This body holds a shaft encoder's bearings, lamp and circuit board in line at about 100 °C; measure rearward from the flat spring it is screwed to, with angles anticlockwise as seen from the drive end. Two 15 x 24 x 5 mm bearings start at -4.3 and 2.2 mm, a 44 mm code disc turns at 9.7 mm, and the board's face lies at 12.7 mm, with 2.7 mm screw holes at radius 28 mm (30°, 150°, 270°) and 2.05 mm locating holes at radius 29 mm (0°, 180°). A 4.7 mm lamp shines rearward at radius 18.5 mm, 90°; 2.2 mm screws enter from the spring at radius 28.5 mm (135°, 315°), and a driver must reach M3 heads at the same radius (45°, 225°). The spring's middle hole is 31 mm across. The space is 75 mm across, and 3,000 are made a year.

Posts, pegs, collar and bearing boss all point along the axis, so one moulding does the work of several pieces. PPS-GF40 stays stiff at 100 °C. Moulding alone is not round enough for bearings, so both seats are bored afterwards to 24.02 mm, which leaves a thin bond line.

- A 1.5 mm rib between the seats sets the bearings' spacing and gives them a shoulder to be preloaded against.
- The plate is 66 mm across and 2.2 mm thick, with 1.1 mm radii at both roots of the 29 mm boss.
- Two 1 mm feet keep the plate clear of the spring.
- Three posts take the board's screws. Two 2 mm pegs fit its 2.05 mm holes, so the pegs and not the screws put the sensor on its track.
- An open collar holds the lamp.
- Two slots in the rim, 6.8 mm wide, let the driver reach the M3 heads.

The model, in OpenSCAD:

```openscad
/*
Encoder base.

ENCODER_SEAT and the stations ending in _AT are measured forward from the motor's mounting face; the spring's rear face is at -300.3.
*/

$fn = 96;
fn_small = 32;
fn_fillet = 24;
eps = 0.01;

ENCODER_SEAT = -300;
ENCODER_BEARING = [15, 24, 5];
ENCODER_BEARINGS_AT = [-296, -302.5];
BOND = 0.02;
TETHER_T = 0.3;
// Rings: radius, count, first angle
BASE_SCREWS = [28.5, 2, 45];
BASE_FEET = [28.5, 2, 135];
TETHER_SCREW_L = 6.5;
ACCESS_D = 6.2;
BASE_D = 66;
BASE_T = 2.2;
BASE_FOOT_H = 1;
BASE_BOSS_D = 29;
BASE_RIB_BORE = 21.8;
BASE_AT = ENCODER_SEAT - TETHER_T - BASE_FOOT_H;
BASE_FILLET = BASE_T / 2;
POSTS = [28, 3, 30];
BOARD_AT = -313;
BOARD_T = 1.6;
PEGS = [29, 2, 0];
PEG_D = 2;
PEG_L = BOARD_T + 0.6;
TRACK_R = 18.5;
LAMP_D = 4.7;
BOARD_SCREW_L = 9.5;

BOSS_LEVELS = [for (station = ENCODER_BEARINGS_AT, depth = [0, ENCODER_BEARING[2]])
    station - BASE_AT - depth];
front = BOSS_LEVELS[0];
rib_front = BOSS_LEVELS[1];
rib_rear = BOSS_LEVELS[2];
rear = BOSS_LEVELS[3];
post = BASE_AT - BOARD_AT;

function lean(depth, angle) = depth * tan(angle);

module ring_of(ring, z = 0) {
    for (k = [0 : ring[1] - 1])
        rotate([0, 0, ring[2] + k * 360 / ring[1]])
            translate([ring[0], 0, z])
                children();
}

// A core pin's tapered hole, from z = 0 down.
module cored(d, depth, angle) {
    translate([0, 0, -depth])
        cylinder(h = depth + 1, r1 = d / 2 - lean(depth, angle),
                 r2 = d / 2 + lean(1, angle), $fn = fn_small);
}

// Half section of the plate and its boss, filleted where they meet
module plate_section() {
    rim = BASE_D / 2;
    boss = BASE_BOSS_D / 2;
    rib = BASE_RIB_BORE / 2;
    offset(r = -BASE_FILLET, $fn = fn_fillet) offset(delta = BASE_FILLET)
        polygon([
            [rib, front], [boss - 0.1, front], [boss, 0], [rim, 0],
            [rim - 0.05, -BASE_T], [boss, -BASE_T], [boss - 0.1, rear], [rib, rear]
        ]);
}

// Half section of the bearing seats, chamfered at the mouth
module seat_section() {
    seat = (ENCODER_BEARING[1] + BOND) / 2;
    polygon([[0, rib_front], [seat, rib_front], [seat, front - 0.3],
             [seat + 0.3, front], [seat + 0.3, front + eps], [0, front + eps]]);
    polygon([[0, rear - eps], [seat + 0.3, rear - eps], [seat + 0.3, rear],
             [seat, rear + 0.3], [seat, rib_rear], [0, rib_rear]]);
}

module plate_and_boss() {
    rotate_extrude()
        difference() {
            plate_section();
            seat_section();
        }
}

module board_post() {
    difference() {
        cylinder(h = post - BASE_T + eps, r1 = 2.6, r2 = 2.8, $fn = fn_small);
        rotate([180, 0, 0]) cored(1.9, BOARD_SCREW_L - 0.5, 0.6);
    }
}

module peg() {
    rotate_extrude($fn = fn_small)
        polygon([[0, -eps], [PEG_D / 2, -eps], [PEG_D / 2, BOARD_T],
                 [PEG_D / 2 - 0.3, PEG_L], [0, PEG_L]]);
}

module board_peg() {
    cylinder(h = post - BASE_T + eps, r1 = 1.7, r2 = 1.9, $fn = fn_small);
    rotate([180, 0, 0]) peg();
}

module foot() {
    translate([0, 0, -eps])
        cylinder(h = BASE_FOOT_H + eps, r = 2.7, $fn = fn_small);
    translate([0, 0, -TETHER_SCREW_L - 1])
        cylinder(h = TETHER_SCREW_L + 1, r1 = 2.55, r2 = 2.7, $fn = fn_small);
}

module lamp_collar() {
    translate([0, TRACK_R, -BASE_T - 3])
        linear_extrude(3 + eps)
            difference() {
                circle(LAMP_D / 2 + 2, $fn = 48);
                circle(LAMP_D / 2 + 0.1, $fn = 48);
                translate([-1.5, 0]) square([3, 6]);
            }
}

module access_slot() {
    linear_extrude(BASE_T + 2 * eps)
        hull()
            for (x = [0, 6])
                translate([x, 0]) circle(d = ACCESS_D + 0.6, $fn = 48);
}

// z = 0 is the plate's front face, 1 mm behind the spring, and z points to the drive end. Two feet stand on the spring; three posts and two pegs carry the board, and a collar the lamp.
difference() {
    union() {
        plate_and_boss();
        ring_of(POSTS, -post) board_post();
        ring_of(PEGS, -post) board_peg();
        ring_of(BASE_FEET) foot();
        lamp_collar();
    }
    union() {
        ring_of(BASE_SCREWS, -BASE_T - eps) access_slot();
        ring_of(BASE_FEET, BASE_FOOT_H) cored(1.9, TETHER_SCREW_L + 0.5, 0.6);
    }
}
```
